This is the chassis floor of an indoor mist robot of 45 kg that carries 16 kg of liquid; 500 are needed a year, for damp floors, within a 520 × 348 mm outline. From the middle of its underside (x forward, y left, mm), 60 mm square castor plates sit below at (±197, ±141) on M6 fixings 46 apart, a 208 × 340 wheel housing is welded beneath, and two 160 × 45 tyres pass through at y ±126, their axle 15 below and moving ±10. Fixings are M4 for the shell at (−240, −125, 125; ±161) and (247; ±40, ±120), M6 at (±122, ±87), M5 at (−206, ±135) and (228.5, ±50), M12 hose fittings at (−232; −54, 44), and M4 for electrics at (−160; −116, −48, 60, 116), (−180; −31, 35), (−194; 57, 99), (−198; −100, −52) and (153, 217; 80, 144).

Every load meets here, so I use one flat sheet of 3 mm mild steel, laser cut and powder coated. It needs no tool, and all fixing positions come from one program. The outline is 515 × 343 mm with 14 mm corners, inside the allowed room.

One opening of 180 × 318 mm passes both tyres, with 10 mm free ahead of and behind them. Its 25 mm corners still clear the tyre's edge. It leaves only 12.5 mm of plate along each side, so the welded housing has to stiffen that stretch.

The M6 fixings and the rear M5 pair get holes for pressed studs. So do the four electrical fixings at the front left, because one lies over a castor plate and a screw head below would foul it. The other electrical fixings get holes for press nuts, and the shell screws pass through from below. The lower cut edges have a 0.3 mm break for the hands that lift the robot.

CAD program (CadQuery, mm):

```python
"""Base plate."""

import cadquery as cq

T_BASE = 3.04
EDGE_BREAK = 0.3  # brushed onto the cut edges that a hand meets, on pieces too large or limp for the tumbler
CLEAR = {3: 3.4, 4: 4.5, 5: 5.5, 6: 6.6}  # clearance holes
CLINCH = {3: 4.2, 4: 5.4, 5: 6.4}  # holes for self-clinching nuts
HALF_L, HALF_W = 260, 174
BASE_Z = 95  # underside of the base plate, and the castors' height
BASE_INSET, CORNER_R = 2.5, 14
SILL_SCREWS = [(x, y) for x in (-240, -125, 125) for y in (-161, 161)] + [(247, y) for y in (-120, -40, 40, 120)]  # the last four hold the bumper
CASTOR_X, CASTOR_Y = 197, 141
CASTOR_HOLES = 46
WELL_HALF_L, WELL_HALF_W, WELL_R = 90, 159, 25  # opening in the base plate
BRIDGE_HALF_L = 106
BRIDGE_STUD = (122, 87)
BATTERY = (316, 140, 90)
BATTERY_FRONT = BATTERY[0] - BRIDGE_HALF_L
KEEPER_X = BATTERY_FRONT + 6
KEEPER_SCREW = (12.5, 50)
LEGS = [(-206, y) for y in (-135, 135)]  # under the shelf's rear corners
EAR = 12  # the bought units' fixing flanges
DRIVER = ((185, 112), (98, 52, 44), (-32, 32))
FUSE = ((-160, -82), (26, 56, 26), (0,))
BUS_BLOCK = ((-180, 2), (56, 54, 24), (0,))
CONTACTOR = ((-160, 88), (44, 44, 46), (0,))
MIST_FUSE = ((-194, 78), (18, 30, 22), (0,))
CHARGE_MODULE = ((-198, -76), (34, 36, 22), (0,))
DRAIN_COCK_AT, SPILL_AT, DRAIN_COCK_D = (-232, -54), (-232, 44), 12  # where the drain and the overflow leave
SIDES = (1, -1)  # left, right


def corners(length, width):
    return [(x * length / 2, y * width / 2) for x in SIDES for y in SIDES]


def unit_screws(*units):
    return [(x + dx, y + side * (size[1] + EAR) / 2) for (x, y), size, row in units for side in SIDES for dx in row]


CASTORS = corners(2 * CASTOR_X, 2 * CASTOR_Y)
CASTOR_STUDS = [(x + dx, y + dy) for x, y in CASTORS for dx, dy in corners(CASTOR_HOLES, CASTOR_HOLES)]
BRIDGE_STUDS = corners(2 * BRIDGE_STUD[0], 2 * BRIDGE_STUD[1])
KEEPER_SCREWS = [(KEEPER_X + KEEPER_SCREW[0], side * KEEPER_SCREW[1]) for side in SIDES]
DRIVER_STUDS = unit_screws(DRIVER)  # flush, as a castor lies under one
BASE_UNIT_SCREWS = unit_screws(FUSE, BUS_BLOCK, CONTACTOR, MIST_FUSE, CHARGE_MODULE)


def rounded(size, radius):
    """A sheet blank with rounded corners, standing on the underside of the base plate."""
    return (
        cq.Workplane("XY", origin=(0, 0, BASE_Z))
        .rect(size[0], size[1])
        .extrude(T_BASE)
        .edges("|Z")
        .fillet(radius)
    )


brushed = True

plate = rounded((2 * (HALF_L - BASE_INSET), 2 * (HALF_W - BASE_INSET)), CORNER_R)
plate = plate.cut(rounded((2 * WELL_HALF_L, 2 * WELL_HALF_W), WELL_R))
if brushed:
    plate = plate.faces("<Z").edges().chamfer(EDGE_BREAK)

for places, d in (
    (CASTOR_STUDS + BRIDGE_STUDS, 6),
    (SILL_SCREWS, CLEAR[4]),
    (LEGS, 5),
    (BASE_UNIT_SCREWS, CLINCH[4]),
    (DRIVER_STUDS, 4),
    (KEEPER_SCREWS, CLEAR[5]),
    ([DRAIN_COCK_AT, SPILL_AT], DRAIN_COCK_D + 0.4),
):
    holes = cq.Workplane("XY", origin=(0, 0, BASE_Z)).pushPoints(places).circle(d / 2).extrude(T_BASE)
    plate = plate.cut(holes)

result = plate
```
